Insulating housing for four contacts that rise 26 mm onto busway tabs; 600 V, 200 A. Datum: x from mid-plane, y rearward from the front contacts, z up from the underside.

- Contacts at (-12, 0), (36, 0), (-36, 60), (12, 60). With its spring each takes 25.3 x 22 mm; the spring ends at z = 67, the contact's tips at 81.5.
- Cable lugs: top face at z = 17, barrels 16.5 mm across, reaching 38 mm rearward. The leads behind need 14.4 mm, flex where they leave at the rear, and must be held against fault forces.
- A cover closes the underside. Under each contact it has a pad, 26.5 x 23 mm and 3.5 mm high, that enters the housing and takes the contact's thrust. M5 screws at x = ±60, y = 16 and 44.
- Deck opening, at z = 18 to 20.5 when raised: x = ±55, y = -17.5 to 115.5.
- Raised, it must stay below the rails at z = 68.
- It pulls the contacts off the tabs: allow 110 N each.
- Indoors, dry. 1,500 a year.

The housing must separate four live contacts, hold their leads in a fault and pull the contacts down. BMC insulates and stands heat. Compression moulding forms all the cells at once.

A block 20.5 mm high holds the leads. Each contact has a cell, and from it a lane runs to the rear, 14.4 mm wide at the floor. It flares to about 19.5 mm at the rear face, where the lead bends. Between a front contact's lane and the rear cell beside it stand 3.3 mm of wall. The lanes' roof lies 0.25 mm above the lugs, so it takes them along on the way down.

Four towers rise to z = 67.5. They surround the springs and stay 0.5 mm below the rails. Their walls are a little over 3 mm.

Cells and lanes open downward with 0.5° of draft, so the lower mould half cores them. The rear face leans 5°, which lets the mould shut there without a slide. Two pockets beside the front cells avoid thick lumps. Low ears carry the screws.

The model, in CadQuery:

```python
"""Stab base. The front contacts lie at y = 41 and the underside at z = 187; take these off y and z for the brief's datum."""

import math

import cadquery as cq

BRACKET = 2.5
DRAFT = 1
PLAY = 0.25
CLEAR5 = 5.5
TOP = 205
DECK_TOP = TOP + BRACKET
STABS, STAB_Z = [(-36, 101), (-12, 41), (12, 101), (36, 41)], 204  # L1, L2, L3, N
STAB_Y, STAB_WIDE, STAB_LONG, STAB_FLOOR = 89, 107, 128, 187
STAB_ROOT, SHUT_OFF = 1.5, 5  # inside corners, about half the wall; lean of the rear face, where the lanes open
MOUTH_WIDE, MOUTH_LONG = 22, 15
EAR_X = 60
EAR_Y = 71
EAR_LONG = 44
EAR_HIGH = 6
STAB_SCREWS = [(s * EAR_X, EAR_Y + v) for s in (-1, 1) for v in (-14, 14)]
BARREL_D = 16.5
RING_LONG = 38
LEAD_WAY = 14.4


def level(z):
    return cq.Workplane("XY", origin=(0, 0, z))


STAB_REAR = cq.Plane(
    origin=(0, STAB_Y + STAB_LONG / 2, STAB_FLOOR),
    xDir=(1, 0, 0),
    normal=(0, math.cos(math.radians(SHUT_OFF)), math.sin(math.radians(SHUT_OFF))),
)


def pads(z, high, size, *points, taper=0):
    """Extrudes a rounded rectangle (wide, long, radius) at each point."""
    wide, long, radius = size
    profile = cq.Sketch().rect(wide, long).vertices().fillet(radius)
    pad = level(z).placeSketch(profile).extrude(high, taper=taper).val()
    return cq.Workplane("XY").pushPoints(points).eachpoint(lambda loc: pad.moved(loc))


def make_stab_room():
    """A cell for each stab and, from it to the rear, a lane that holds its lead against a fault's forces; two pockets even the walls."""
    roof, end = STAB_Z + PLAY - STAB_FLOOR, STAB_Y + STAB_LONG / 2 + 5
    room = pads(STAB_FLOOR, roof, (16, 56, 3), (-40, 57), (12, 57), taper=DRAFT)
    for x, y in STABS:
        half = [(LEAD_WAY / 2, y), (LEAD_WAY / 2, end - MOUTH_LONG), (MOUTH_WIDE / 2, end)]  # it flares where the lead flexes
        corners = [(x + u, v) for u, v in half] + [(x - u, v) for u, v in reversed(half)]
        lane = level(STAB_FLOOR).polyline(corners).close().extrude(roof, taper=DRAFT / 2)
        barrel = pads(STAB_FLOOR, roof, (BARREL_D + 2, RING_LONG + 2, 2), (x, y + RING_LONG / 2 + 1), taper=DRAFT / 2)
        room = room.union(lane).union(barrel)
    room = room.edges(">Z").fillet(STAB_ROOT)
    return room.union(pads(STAB_FLOOR, 70, (27, 23.6, STAB_ROOT), *STABS, taper=DRAFT / 2))


def stab_ears(z, high):
    ears = pads(z, high, (2 * EAR_X + 15, EAR_LONG, 3), (0, EAR_Y), taper=DRAFT)
    return ears.cut(level(z).pushPoints(STAB_SCREWS).circle(CLEAR5 / 2).extrude(high))


def stab_slab(z, high):
    return pads(z, high, (STAB_WIDE, STAB_LONG, 3), (0, STAB_Y), taper=DRAFT / 2)


# The deck with its towers, rounded at their roots
base = (
    level(STAB_FLOOR)
    .center(0, STAB_Y)
    .rect(2 * STAB_LONG, 2 * STAB_LONG)
    .extrude(DECK_TOP - STAB_FLOOR)
    .union(pads(DECK_TOP, 47, (33, 30, 4.5), *STABS, taper=DRAFT / 2))
)
base = base.edges(
    cq.selectors.BoxSelector((-60, 20, DECK_TOP - 0.1), (60, 120, DECK_TOP + 0.1))
).fillet(STAB_ROOT)
base = base.intersect(stab_slab(STAB_FLOOR, 70))  # the outer roots run out over its edge
base = base.cut(cq.Workplane(STAB_REAR).rect(300, 300).extrude(50))

# The ears, rounded where they meet the side walls
base = base.union(stab_ears(STAB_FLOOR, EAR_HIGH))
base = base.edges(
    cq.selectors.BoxSelector(
        (-STAB_WIDE / 2 - 0.5, EAR_Y - EAR_LONG / 2 - 1, STAB_FLOOR + 2),
        (STAB_WIDE / 2 + 0.5, EAR_Y + EAR_LONG / 2 + 1, STAB_FLOOR + EAR_HIGH + 1),
    )
).fillet(STAB_ROOT)

result = base.cut(make_stab_room())
```
